This bearing turns with the palm of a prosthetic hand, guides it in a fixed aluminium wrist ring and rubs on that ring's rim to give the wrist its friction. Taking the rim's face as zero, the rim spans radii of 17 to 18.46 mm; the ring's 15 mm bore runs from -0.2 to -2 mm, and under it lie a loose 1 mm washer with a 15.2 mm bore, which needs centring, and then a second washer that must stay untouched. The palm's flat underside is at +1 mm, with a 12 mm hub on the axis and a 3 mm pin 15 mm from it, which reaches down past zero; a spring clamps the stack with 560 N, the payload tilts it by 2.5 N m, the greased wrist slips at 1.5 N m, and 1,200 are needed a year.

I make it in acetal, which slides on aluminium without seizing and doesn't mind damp. It is all round but for one hole, so it is turned from rod.

A flange 36.6 mm across and 1 mm thick fills the gap under the palm. It meets the rim between 17 and 18.3 mm radius, an area of 144 mm², so the spring presses with 560 / 144 = 3.9 MPa. The tilt raises that to about 6 MPa at one edge, which acetal carries.

The journal is 14.92 mm, 0.04 mm a side less than the ring's bore. It reaches down to -2.4 mm, so it passes the ring, centres the loose washer by 0.4 mm and stays 0.6 mm clear of the next one. The bore is 12.08 mm for the hub.

The pin drives the flange through a 3.1 mm hole. About 1 N m of the friction acts at the rim, which puts 67 N on the pin, or 22 MPa on the hole's edge.

The part in build123d (millimetres):

```python
"""Wrist bush."""

from math import cos, radians, sin
from build123d import *

RUN = 0.04  # play on each side, of the journal in the ring and of the hub in the bore
KEY_PLAY = 0.1  # play of the pin in its hole, on the diameter
BREAK = 0.15  # lead-in chamfer at the journal's lower end


def polar(radius, angle, centre=(0, 0)):
    return centre[0] + radius * cos(radians(angle)), centre[1] + radius * sin(radians(angle))


SPIGOT_D = 36.6
HUB_D = 12
FRICTION_T, WRIST_BUSH_D = 1, 15
RING_WEB = 2
TRACK_R = 15
WRIST_PIN_AT = 0
WRIST_PIN_D = 3


def half_section(*points):
    """Half the section of a round piece, (radius, z)."""
    with BuildSketch(Plane.XZ) as sketch:
        Polygon(*points, align=None)
    return sketch.sketch


def lathe_section(outer, inner=None):
    """Joins the outer and inner line of a turned piece, which both start at the same end."""
    return half_section(*outer, *(inner or [(0, outer[0][1]), (0, outer[-1][1])])[::-1])


WRIST_BUSH_END = -RING_WEB - 0.4 * FRICTION_T  # it centres the friction washer
WRIST_BUSH = ([(WRIST_BUSH_D / 2 - BREAK, WRIST_BUSH_END), (WRIST_BUSH_D / 2 - RUN, WRIST_BUSH_END + BREAK), (WRIST_BUSH_D / 2 - RUN, 0),
               (SPIGOT_D / 2, 0), (SPIGOT_D / 2, FRICTION_T)],
              [(HUB_D / 2 + RUN, WRIST_BUSH_END), (HUB_D / 2 + RUN, FRICTION_T)])

with BuildPart() as bush:
    revolve(lathe_section(*WRIST_BUSH), Axis.Z)
    with Locations(polar(TRACK_R, WRIST_PIN_AT)):
        Hole((WRIST_PIN_D + KEY_PLAY) / 2)

result = bush.part
```
